Design the rocking body under a switch's finger cap. It turns 8 degrees each way and works two contact leaves. Datum: pivot axis, mid-width; z toward the finger.

- Pivot pin 2.5 across, between cheeks 19.6 apart. A 100 N push arrives from the cap, at mid-width or as far as 13.3 to either side.
- The cap seats at z 3.2 on two hollow studs, 3.6 across, at (-7, 1.2) and (9.5, 1.2). They reach to z 1.6, where their mouths are spread to 4.
- Leaf tails lie at z -15.68 at (11.5, 7.8) and (-11.5, -7.8), sloping 7 degrees down outward. Leave 0.25 free at rest.
- At y -3 it guides a sliding plunger, 5.15 across at its shoulder, which is at z -11.5, and tapering by half a degree a side toward the finger. The plunger's spring, 2.2 across, needs a seat at z -2.5.
- There it passes a slot 7.8 wide at z -9 to -11. At the same height, whatever reaches the leaves passes openings 2.8 wide, centred on y 7.8 and -7.8 and open outward from x 8.15 and -8.15.
- Humid air, V-0, 100,000 a year.

The legs set when the contacts work, so their length must not change with moisture. I mould the part in V-0 polyester with 30% glass.

A plate 26 x 19.5 and 1.6 thick carries the cap. Its stud holes are countersunk, so the spread mouths lock without standing out. A hub below holds the pivot. The pin bears over 3 mm at each side and lies free in a trough between, which avoids a thick lump; 100 N at mid-width then gives 100/(2 x 3 x 2.5) = 7 MPa. At 13.3 to one side, the near bearing, centred 8.25 out, takes 100 x (13.3 + 8.25)/16.5 = 131 N, or 131/(3 x 2.5) = 17 MPa, which the polyester carries too.

The plunger's tube is 7.6 across at the plate and tapers toward its mouth. The bore is 5.4 there, leaving 0.25 of play, and 9 deep to the spring's seat. It tapers by half a degree a side.

Two legs with 0.85 radius noses end 0.25 above the leaves, so free play at rest does not press them. A web braces each leg back to the hub. Side pins core the pivot holes.

The part in CadQuery (millimetres):

```python
"""Actuator. Here z = 0 lies 2 below the pivot axis, which is at PIVOT_Z."""

from math import atan2, degrees, radians, tan
import cadquery as cq

DRAFT = 1
FINE_DRAFT = 0.5
PLAY, RUNNING_PLAY = 0.1, 0.1  # of a stud in its hole, and of the pivot pin in its bearings
STUDS = [(-7, 1.2), (9.5, 1.2)]  # unevenly placed, to match the cap's
STUD_D = 3.6
FLARE_D = 4
FLARE_H = 1
PIVOT_Z = 2
PIVOT_D = 2.5
BODY_W = 28
DECK_Z = -15.5
PIN_PITCH = 10
LANE_Y = 7.8
CONTACT_H = 0.6
CONTACT_GAP = 0.5
STRAP_T = 0.61
LEAF_T = 0.25
TAIL_BEND, TAIL_SLOPE = 15.5, 7  # the leg slides up this slope, which lengthens its stroke
BLADE_Z = DECK_Z + STRAP_T + 2 * CONTACT_H + CONTACT_GAP
PLATE_L, PLATE_W, PLATE_Z, PLATE_TOP = 26, 19.5, 3.6, 5.2
HUB_W, HUB_Z, BEARING_L, TROUGH_W = 5.6, -0.8, 3, 3.1
LEG_X, LEG_L, LEG_W, WEB_T, WEB_Z = 11.5, 2.4, 2.2, 1.4, -5
LEG_R, LASH = 0.85, 0.25  # at rest the legs stand clear of the leaves by about the rocker's play
LEG_END = BLADE_Z + LEAF_T - (PIN_PITCH + LEG_X - TAIL_BEND) * tan(radians(TAIL_SLOPE)) + LASH
TUBE_Y, TUBE_D, TUBE_END = -3, 7.6, -9.5
TUBE_BORE = 5.4
CUP_FLOOR = -9.3
SPRING_FITTED = 8.8


def block(length, width, radius, z_wide, z_narrow, draft=DRAFT, at=(0, 0)):
    """A drafted block with round corners, sized at its wide end."""
    profile = cq.Sketch().rect(length, width)
    if radius:
        profile = profile.vertices().fillet(radius)
    plane = cq.Plane(origin=(*at, z_wide), xDir=(1, 0, 0), normal=(0, 0, z_narrow - z_wide))
    return cq.Workplane(plane).placeSketch(profile).extrude(abs(z_narrow - z_wide), taper=draft)


def post(d, z_wide, z_narrow, draft=DRAFT, at=(0, 0)):
    """A drafted round post, sized at its wide end."""
    r_narrow = d / 2 - abs(z_narrow - z_wide) * tan(radians(draft))
    return (
        cq.Workplane("XZ")
        .polyline([(0, z_wide), (d / 2, z_wide), (r_narrow, z_narrow), (0, z_narrow)])
        .close()
        .revolve(360, (0, 0, 0), (0, 1, 0))
        .translate((*at, 0))
    )


def flare(at, play=0):
    """The countersink for a stud's spread mouth, widened by any play."""
    return post(FLARE_D + play, PLATE_Z, PLATE_Z + FLARE_H, degrees(atan2(FLARE_D - STUD_D, 2 * FLARE_H)), at)


actuator = (
    block(PLATE_L, PLATE_W, 0.3, PLATE_TOP, PLATE_Z, FINE_DRAFT)
    .union(block(HUB_W, PLATE_W, 0, PLATE_TOP, HUB_Z, FINE_DRAFT))
    .union(post(TUBE_D, PLATE_Z, TUBE_END, at=(0, TUBE_Y)))
)

# Two round-nosed legs, each braced by a web
web = (
    cq.Workplane("XY", origin=(LEG_X - 0.5, LANE_Y, WEB_Z))
    .rect(1, WEB_T - 0.3)
    .workplane(offset=PLATE_Z - WEB_Z)
    .center(LEG_X / 2 - (LEG_X - 0.5), 0)
    .rect(LEG_X, WEB_T)
    .loft(ruled=True)
)
leg = (
    block(LEG_L, LEG_W, 0, PLATE_Z, LEG_END, at=(LEG_X, LANE_Y))
    .edges("|Y")
    .edges("<Z")
    .fillet(LEG_R)
    .union(web)
)
actuator = actuator.union(leg).union(leg.rotate((0, 0, 0), (0, 0, 1), 180))

# The pin bears at both sides and lies free in a trough between them
actuator = actuator.cut(
    block(TROUGH_W, PLATE_W - 2 * BEARING_L, 0, PLATE_TOP, PIVOT_Z - TROUGH_W / 2)
).cut(
    cq.Workplane("XZ", origin=(0, 0, PIVOT_Z))
    .circle((PIVOT_D + RUNNING_PLAY) / 2)
    .extrude(BODY_W / 2, both=True)
)

# The bore tapers as the plunger does, so that their play is even
actuator = actuator.cut(post(TUBE_BORE, TUBE_END, CUP_FLOOR + SPRING_FITTED, FINE_DRAFT, (0, TUBE_Y)))
for at in STUDS:
    actuator = actuator.cut(post(STUD_D + PLAY, PLATE_TOP, PLATE_Z, 0, at)).cut(flare(at))

result = actuator
```
